On top of a pen plotter's carriage, this plate carries a cantilever arm and the motor that drives the pen head along it. From the carriage's centre, x along the beam and y away from the paper, M5 axles come up at (±25, 29.95) and at (±25, -29.95), the latter shifting up to 0.4 mm either way in y, and 0.2 mm in x, when the wheels are adjusted; the arm, 20 mm wide with a nut slot beneath, lies on top along x = 0 and takes M5 screws at y = 24 and -28, and the motor stands on four M3 posts on a 31 mm square about (0.2, 52.5), its 13 mm pulley hub dipping 0.5 mm below the plate's top. The parked pen head reaches y = -36.4 within 14 mm of x = 0, a cable clip needs an M3 screw at (25, 0), and a hand may press on the arm with 50 N at y = -315; 2,000 a year, indoors.

The hand's load decides how the arm sits. Pressed at its tip, the arm pivots on the plate's inner edge and pulls on the outer screw. The edge is at y = -34.5 under the arm, so the moment is 50 x 280.5 = 14 N m, and the screw 58.5 mm away holds it with about 240 N. I use 3 mm DC01 steel, laser cut, tumbled and painted black; its bending between the axles is to be tested.

Elsewhere the edge runs on to y = -39. The recess, 30 mm wide at its floor, clears the parked head by 1.9 mm.

The outer axles get round 5.5 mm holes. The inner ones get slots 1 mm longer in y, so the axles can follow their adjustment. The arm's holes are 5.2 mm and the posts' 3.2 mm, because these place the arm and its pulley. The play in the arm's holes alone still lets its tip swing 1.2 mm either way, so the arm is tightened on a jig that holds it square. A 16 mm hole clears the pulley hub, and the clip's hole is tapped M3.

CAD program (build123d, mm):

```python
"""Upper plate."""

from math import hypot
from build123d import *

CUT = Mode.SUBTRACT
CLEAR = {2: 2.4, 2.5: 2.9, 3: 3.4, 4: 4.5, 5: 5.5}
FITTED = {3: 3.2, 5: 5.2}
MOTOR_HOLES = 31
MOTOR_SQUARE = [(i * MOTOR_HOLES / 2, j * MOTOR_HOLES / 2) for i in (-1, 1) for j in (-1, 1)]
PLATE_T, PLATE_R = 3, 4
PLATE_HALF, PLATE_OUT, TONGUE_HALF, TONGUE_END = 32, 40, 21, 73.5
UPPER_IN = -39
RECESS_HALF, RECESS_SLANT, RECESS_Y = 15, 2, -34.5  # room in the upper plate for the head at home
MOTOR_Y = 52.5
HEAD_MOTOR_X = 0.2  # evens the room of the belt's two runs over the floors of the arm's slots: 0.4 each
PRELOAD = 0.05  # of wheels and rollers in their slots
AXLE_X = 25
AXLE_Y = 30 - PRELOAD
AXLES = [(i * AXLE_X, j * AXLE_Y) for j in (1, -1) for i in (-1, 1)]
ECC_THROW = 0.5
HUB_HOLE = 16
CLIP_HOLE = (25, 0)
ARM_SCREWS = (24, -28)


def drill(d, places):
    """Round holes in the sketch that is being drawn."""
    with Locations(*places):
        Circle(d / 2, mode=CUT)


def corners(sketch, *places):
    """The vertices of a sketch that lie at these places or at their mirror images in x."""
    return [p for p in sketch.vertices() if any(hypot(abs(p.X) - x, p.Y - y) < 0.01 for x, y in places)]


def mirrored(half):
    """A closed outline from its right half."""
    return [*half, *[(-x, y) for x, y in reversed(half)]]


def carriage_outline(inboard, recess=(), tab=()):
    """The plate's outline: a body over the four axles and a tongue for the motor."""
    ends = [(PLATE_HALF, PLATE_OUT), (TONGUE_HALF, PLATE_OUT), (TONGUE_HALF, TONGUE_END)]
    with BuildSketch() as outline:
        Polygon(*mirrored([*recess, (PLATE_HALF, inboard), *tab, *ends]), align=None)
        fillet(corners(outline, (PLATE_HALF, inboard), *ends), PLATE_R)
        fillet(corners(outline, *recess, *tab), 1.5)
    return outline.sketch


MOTOR_SCREWS = [(x, MOTOR_Y + y) for x, y in MOTOR_SQUARE]
POST_SCREWS = [(HEAD_MOTOR_X + x, y) for x, y in MOTOR_SCREWS]

with BuildPart() as plate:
    with BuildSketch():
        add(carriage_outline(UPPER_IN, recess=[(RECESS_HALF, RECESS_Y), (RECESS_HALF + RECESS_SLANT, UPPER_IN)]))
        drill(CLEAR[5], AXLES[:2])
        drill(FITTED[5], [(0, y) for y in ARM_SCREWS])
        with Locations(*AXLES[2:]):  # the inboard axles follow their eccentrics
            SlotCenterToCenter(2 * ECC_THROW, CLEAR[5], rotation=90, mode=CUT)
        drill(HUB_HOLE, [(HEAD_MOTOR_X, MOTOR_Y)])
        drill(FITTED[3], POST_SCREWS)
        drill(3, [CLIP_HOLE])
    extrude(amount=PLATE_T)

result = plate.part
```
